Upper part of a spider robot's head, with the face and all six eyes. 30 a year, indoors, handled by visitors. Datum: on the floor, 8 ahead of the body shell's middle, y back, z up, in mm.

- The lower head meets it at z 44. Its screw posts, 9.5 across, rise to z 56 at y −77 and −90.
- A neck bracket 11 wide has its top at z 62. M3 screws rise through it at y −77 and −90.
- The body's neck meets it at y −65: centre z 58, radius 17.8, bore 30 for a lead.
- Small eyes, ring 10, stem 6.6 × 3: (±8.3, −123.2, 76) and (±24.3, −121.6, 74.8), tipped up 46°, turned out 2° and 24°.
- Large eyes, ring 16, stem 13.6 × 3: (±12, −138.4, 55.5), tipped up 13°, turned out 6°.
- A range sensor's lamp and receiver look through the large eyes from y −127.7. No light may cross between them.
- Front legs, up to 35 thick, start at (±23, −46, 60), rise at 25° and swing to 30° from straight ahead.
- No screws visible from above.

A free-form face with a groove between two lobes, made thirty times a year, calls for printing in nylon powder, then paint. The shell is lofted through egg-shaped sections and is about 2 mm thick at the sides. Toward the back it narrows, and it is hollowed where the front legs swing past. Without the hollows a leg at 30°, 33 mm thick there, would cut about 0.9 mm into the skin near (±30, −85, 69), and would have no play at the neck's edge near (±17, −65, 62). The hollows keep 0.8 mm off the leg. They are about 1.7 mm deep at the first place, where the room inside comes in too and leaves 2 mm of wall, and about 0.8 mm deep at the second.

The head opens at z 44, under the eyes. All six eyes are therefore in one piece and the seam stays low on the face. Each eye has a flat seat as wide as its ring, with a hole for its stem, so the eye's place and tilt are printed in and it only has to be bonded.

Between the two large eyes stands a baffle 1.4 mm thick. It ends 0.6 mm in front of the sensor and keeps most of the lamp's light from the receiver. With the baffle alone some would still cross, through that gap and under the baffle's lower edge at z 45, where the lower head is open. Each of the sensor's two lenses therefore has a collar of soft black foam, 8 mm bore, 16 mm outside and 10 mm long, stuck to the sensor before the head is closed. From sensor to eye it is 5 to 9.5 mm, so the foam is squeezed all round and shuts off both ways.

Two posts 8 mm across come down onto the neck bracket. Threaded inserts are pressed into them hot, and the screws come from below, out of sight.

The model, in CadQuery:

```python
"""Upper head."""

import math
import cadquery as cq

GAP = 0.6  # between the baffle and the sensor
BODY_WALL = 1.4
NECK_Y, NECK_Z, NECK_BORE = -65, 58, 30
NECK_SKIN = [(-60, 19), (NECK_Y, 17.8), (-71, 19), (-79, 21.5), (-90, 22)]
NECK_FLARES = [(-40, 32), (-48, 28.4), (-55, 22.5)]  # the neck runs out into the body's skin
POST_TUBE_D = 9.5
HEAD_SCREWS = (-77, -90)
BRACKET_TOP = 62
HEAD_ROWS = [(13, 17.5, -130.5, -115, 5, 5), (15, 20, -132.5, -112.5, 6, 6), (20, 23, -135, -108, 7, 7), (28, 27.5, -137, -99, 7.5, 5), (36, 32.5, -139, -87, 7, 2), (45, 37.5, -140, -75, 5, 0), (54, 41, -139, -68, 4, 0),
             (62, 41.5, -135.5, -67.5, 3.5, 0), (69, 39, -130.5, -69.5, 3.5, 0), (75, 33, -124.5, -74, 3.5, 0), (79, 24.5, -118.5, -80, 2.5, 0), (81.4, 14, -111.5, -89, 0.5, 0), (82.3, 4, -103.5, -97.5, 0, 0)]  # its back narrows for the front legs
HEAD_ROOM = [(16, 18, -131, -114.5, 6, 6), (21, 21, -133, -110, 7, 7), (28, 25, -135, -102.5, 7.5, 5), (36, 30, -137, -90.5, 7, 2), (45, 35, -137.5, -78.5, 5), (54, 39, -136, -70.5, 4), (62, 39.5, -133, -69.5, 3.5), (69, 36.5, -127.5, -72, 3.5), (74, 31, -122, -76.5, 3.5),
             (77.5, 23, -116.5, -82, 2.5), (79.7, 12, -109, -91, 0.5)]
HEAD_TAPER = 0.2
HEAD_SEAM = 44  # the head opens under the eyes
LEG_AT, LEG_SLOPE, LEG_TURN = (23, -46, 60), 25, 30  # where a front leg starts, its rise, and its angle from straight ahead when it is nearest
LEG_SKIN = [(0, 14.1), (56, 17.5)]  # stations along the leg and the radius there
LEG_PLAY, LEG_WALL = 0.8, 2  # between leg and head, and what is left of the head's wall beside it
EYES = {"small": [(8.3, -123.2, 76, 2, 46), (24.3, -121.6, 74.8, 24, 46)], "large": [(12, -138.4, 55.5, 6, 13)]}  # x, y, z, turned outward, tipped up
EYE_SIZES = {"small": (10, 6.4, 2, 7), "large": (16, 13.8, 1.6, 14)}  # ring, lens, height of the lens, hole for the stem
EYE_STEM_L = 3
SENSOR = (29.5, 13.5, 13)
SENSOR_AT = (-120.5, 55.5)
SENSOR_PLUG = (10.1, 6.3, 5.9)
INSERT_D = 4
INSERT_L = 4


def sin(angle):
    return math.sin(math.radians(angle))


def cos(angle):
    return math.cos(math.radians(angle))


def block(x, y, z):
    return cq.Workplane("XY").box(x[1] - x[0], y[1] - y[0], z[1] - z[0], centered=False).translate((x[0], y[0], z[0]))


def round_z(d, z, points=((0, 0),), plane="XY"):
    return cq.Workplane(plane).workplane(offset=z[0]).pushPoints(list(points)).circle(d / 2).extrude(z[1] - z[0])


def turn(axis, angle):
    return cq.Location((0, 0, 0), axis, angle)


def neck(y):
    """The waist between body and head, from y[0] to y[1]."""
    skin = [(along, -r) for along, r in NECK_FLARES + NECK_SKIN]
    waist = (
        cq.Workplane("YZ", origin=(0, 0, NECK_Z))
        .moveTo(skin[0][0], 0)
        .lineTo(*skin[0])
        .spline(skin[1:], includeCurrent=True)
        .lineTo(skin[-1][0], 0)
        .close()
        .revolve(360, (0, 0, 0), (1, 0, 0))
    )
    return waist.intersect(block((-40, 40), y, (0, 100)))


def head_section(z, half, front, back, groove=0, cleft=0):
    """Egg-shaped in plan, fuller at the face, with the groove between the lobes."""
    turns = [0, 3, 7, 13, 22, 35, 50, 70, 90, 115, 140, 160, 172, 180]
    turns += [360 - t for t in reversed(turns[1:-1])]
    points = []
    for t in turns:
        x = half * sin(t) * (1 + HEAD_TAPER * cos(t)) / math.hypot(1, HEAD_TAPER)
        reach = (back - front) / 2 * cos(t) * (1 + 0.2 * sin(t) ** 2 * max(cos(t), 0))
        notch = (groove if cos(t) > 0 else cleft) * cos(t) * math.exp(-((math.hypot(x, 1) - 1) / 3))
        points.append(cq.Vector(x, (front + back) / 2 - reach + notch, z))
    points = points[13:] + points[:13]
    parameters = [(t - 180) % 360 for t in turns[13:] + turns[:13]] + [360]
    return cq.Wire.assembleEdges([cq.Edge.makeSpline(points, periodic=True, parameters=parameters)])


def head_loft(rows):
    return cq.Workplane(obj=cq.Solid.makeLoft([head_section(*row) for row in rows]))


def eye_places(kind):
    """z points out of the face."""
    return [
        cq.Location((side * x, y, z)) * turn((0, 0, 1), side * out) * turn((1, 0, 0), 90 - up)
        for x, y, z, out, up in EYES[kind]
        for side in (1, -1)
    ]


def leg_ways(play):
    """The front legs where they come nearest to the head, with so much play round them."""
    x, y, z = LEG_AT
    leg = (
        cq.Workplane("XZ")
        .polyline([(LEG_SKIN[0][0], 0), *((along, r + play) for along, r in LEG_SKIN), (LEG_SKIN[-1][0], 0)])
        .close()
        .revolve(360, (0, 0, 0), (1, 0, 0))
        .val()
    )
    return [
        leg.moved(cq.Location((side * x, y, z)) * turn((0, 0, 1), side * LEG_TURN - 90) * turn((0, 1, 0), -LEG_SLOPE))
        for side in (1, -1)
    ]


def head_shell():
    screws = [(0, y) for y in HEAD_SCREWS]
    room = head_loft(HEAD_ROOM)
    for leg in leg_ways(LEG_PLAY + LEG_WALL):  # before the neck's bore, which stays whole
        room = room.cut(leg)
    bore = (
        cq.Workplane(cq.Plane(origin=(0, -90, NECK_Z), xDir=(0, 0, 1), normal=(0, 1, 0)))
        .circle(NECK_BORE / 2)
        .extrude(NECK_Y + 1 + 90)
        .intersect(block((-20, 20), (-90, 0), (HEAD_SEAM + 2, 90)))
    )
    room = room.union(bore).cut(round_z(2 * INSERT_D, (BRACKET_TOP, 90), screws))
    # baffle between the sensor's lamp and its receiver; foam collars round the lenses close what it leaves open
    baffle_end = SENSOR_AT[0] + SENSOR_PLUG[1] - SENSOR[1] - GAP
    room = room.cut(block((-BODY_WALL / 2, BODY_WALL / 2), (-150, baffle_end), (HEAD_SEAM + 1, 90)))

    shell = head_loft(HEAD_ROWS).union(neck((-100, NECK_Y)))
    for leg in leg_ways(LEG_PLAY):  # hollows for the front legs
        shell = shell.cut(leg)
    return shell.cut(room)


head = head_shell().intersect(block((-60, 60), (-160, -40), (HEAD_SEAM, 100)))
for kind, (ring, _, _, stem) in EYE_SIZES.items():
    for place in eye_places(kind):
        face = cq.Plane(place)
        head = (
            head.union(round_z(ring, (-EYE_STEM_L - 0.5, 0), plane=face))
            .cut(round_z(ring + 0.4, (0, 4), plane=face))
            .cut(round_z(stem, (-10, 1), plane=face))
        )
head = head.cut(round_z(INSERT_D, (BRACKET_TOP, BRACKET_TOP + INSERT_L + 2), [(0, y) for y in HEAD_SCREWS]))
head = head.cut(round_z(POST_TUBE_D + 0.5, (HEAD_SEAM, HEAD_SEAM + 8), [(0, HEAD_SCREWS[0])]))

result = head
```
